- Sets the spacing of 32 magnets on a motor's rotor while their adhesive cures, and stops them endwise.
- Datum: rotor axis, z = 0 at the magnets' mid length.
- Steel ring beneath: 145 mm outside, z = -15 to 15.
- Magnets: 3 mm thick, 30 mm long, each covering 9.5°, at 11.25° steps from 0°. Polarity alternates.
- A carrier's collar leaves a step from z = 15 to 16.5, with a floor of 145 mm.
- Glass and resin are wound over everything afterwards and must soak in between.
- Peak torque of 28 N m puts 12 N on each magnet.
- It must not short-circuit the magnets' field. Quantity: 150 a year.

Between magnets there is a gap of only 1.75°, about 2.2 mm. Milling 32 slender bars on a ring would be slow. A flat comb, laser cut and rolled, gives the same shape from a strip some 460 mm long.

Aluminium doesn't carry the magnets' flux, and 5052-H32 rolls without cracking. The sheet is 1.5 mm thick, half the magnets' height, so resin can fill in above the bars.

Each bar covers 1.5°, which leaves 0.16 mm on either side of a magnet for adhesive. The bars run the full 30 mm. The comb's back is 1.5 mm wide; it fills the collar's step and forms the end stop. Its bore of 145.1 mm slips over the steel. The ends meet at a 1° seam behind the middle of a magnet, away from any bar.

The part in build123d (millimetres):

```python
"""Magnet cage. A comb, rolled round the back iron: its teeth space the magnets, and its back stops them."""

from build123d import *

BOND = 0.1
IRON_D = 145
POLES = 32
MAGNET_L = 30
CAGE_T, CAGE_RING_L, CAGE_BAR_ARC, CAGE_SEAM_ARC = 1.5, 1.5, 1.5, 1
CAGE_D = IRON_D + BOND + 2 * CAGE_T


def sector(inner_d, outer_d, middle, arc):
    with BuildSketch() as sketch:
        with BuildLine():
            inner = CenterArc((0, 0), inner_d / 2, middle - arc / 2, arc)
            outer = CenterArc((0, 0), outer_d / 2, middle - arc / 2, arc)
            Line(inner @ 0, outer @ 0)
            Line(inner @ 1, outer @ 1)
        make_face()
    return sketch.sketch


bore = CAGE_D - 2 * CAGE_T
with BuildPart() as cage:
    with BuildSketch(Plane.XY.offset(MAGNET_L / 2)):
        add(sector(bore, CAGE_D, 180, 360 - CAGE_SEAM_ARC))
    extrude(amount=CAGE_RING_L, dir=(0, 0, 1))
    with BuildSketch():
        with PolarLocations(0, POLES, 180 / POLES):
            add(sector(bore, CAGE_D, 0, CAGE_BAR_ARC))
    extrude(amount=MAGNET_L / 2, both=True)

result = cage.part
```
